- Stiffens the top of a bag former's funnel, keeps the funnel's two welded halves in line, and gives a support arm something thicker than the skin to hold.
- Funnel: 1.2 sheet. Outside at its top edge it is 178 wide, 40 in front of the outlet's axis and 100 behind, with corners of radius 68 in front and 62 at the back.
- 205 lower it is 100 wide and 36 each way, with corners of 19 and 33. It tapers straight between.
- A flared mouth, also 1.2 sheet, stands on the funnel's top edge and is welded there.
- The arm, 44 wide, is welded on at the middle of the back.
- Film slides over the front and sides under up to 100 N of pull, so any step must be low.
- The arm also passes on 150 N from a hand at the outlet, 537 below the top edge.
- Wet cleaning; 500 needed each year.

A flat strip would touch this tapering funnel along one edge only, so the ring is an oval cone that follows the skin. It is laser cut as a curved strip of stainless 304, rolled and butt welded. The seam goes behind the arm, where no film runs.

It is 3 thick. That is 2.5 times the skin, enough for the arm's weld without making the skin hard to weld to, and the film meets only a 3 step, which the edge welds can ramp.

It is 20 high and ends level with the funnel's top, so it also widens the 1.2 edge on which the mouth stands. The tightest corner is about radius 59, or 20 thicknesses, which rolls easily.

The funnel widens upward, so the ring is driven up from below until it wedges in place and draws the two halves into line.

The model, in CadQuery:

```python
"""Upper ring. Its origin is on the outlet's axis, 20 below the funnel's top edge; the front faces -Y."""

import cadquery as cq

BAND = 3
WAIST = (100, 36, 36, 19, 33)  # the funnel's outside at its lower end
UPPER = (178, 40, 100, 68, 62)  # the funnel's outside at its top edge; the front stays nearly upright and the back leans out
TUBE_HEIGHT = 332
FUNNEL_HEIGHT = 205
SHOULDER_Z = TUBE_HEIGHT + FUNNEL_HEIGHT
UPPER_BAND = (SHOULDER_Z - 20, SHOULDER_Z)


def funnel_size(z):
    """The funnel's section at height z above the outlet."""
    return [low + (high - low) * (z - TUBE_HEIGHT) / FUNNEL_HEIGHT for low, high in zip(WAIST, UPPER)]


def section(size, z):
    width, front, back, front_radius, back_radius = size
    outline = (
        cq.Sketch()
        .push([(0, (back - front) / 2)])
        .rect(width, front + back)
        .reset()
        .vertices("<Y")
        .fillet(front_radius)
        .reset()
        .vertices(">Y")
        .fillet(back_radius)
        .reset()
    )
    return outline.moved(cq.Location(cq.Vector(0, 0, z)))


def cone(lower, upper, height):
    """Flats and cone corners between two sections."""
    return cq.Workplane("XY").placeSketch(section(lower, 0), section(upper, height)).loft(ruled=True)


def wall(body):
    """A body's faces without its ends."""
    return body.faces("not |Z").vals()


def band(span):
    """The two inside sections and the height of a band."""
    return funnel_size(span[0]), funnel_size(span[1]), span[1] - span[0]


shell = wall(cone(*band(UPPER_BAND)))
thickness = BAND

panels = [face.thicken(thickness) for face in shell]
formed = panels[0].fuse(*panels[1:], tol=1e-4)

result = cq.Workplane(obj=formed)
```
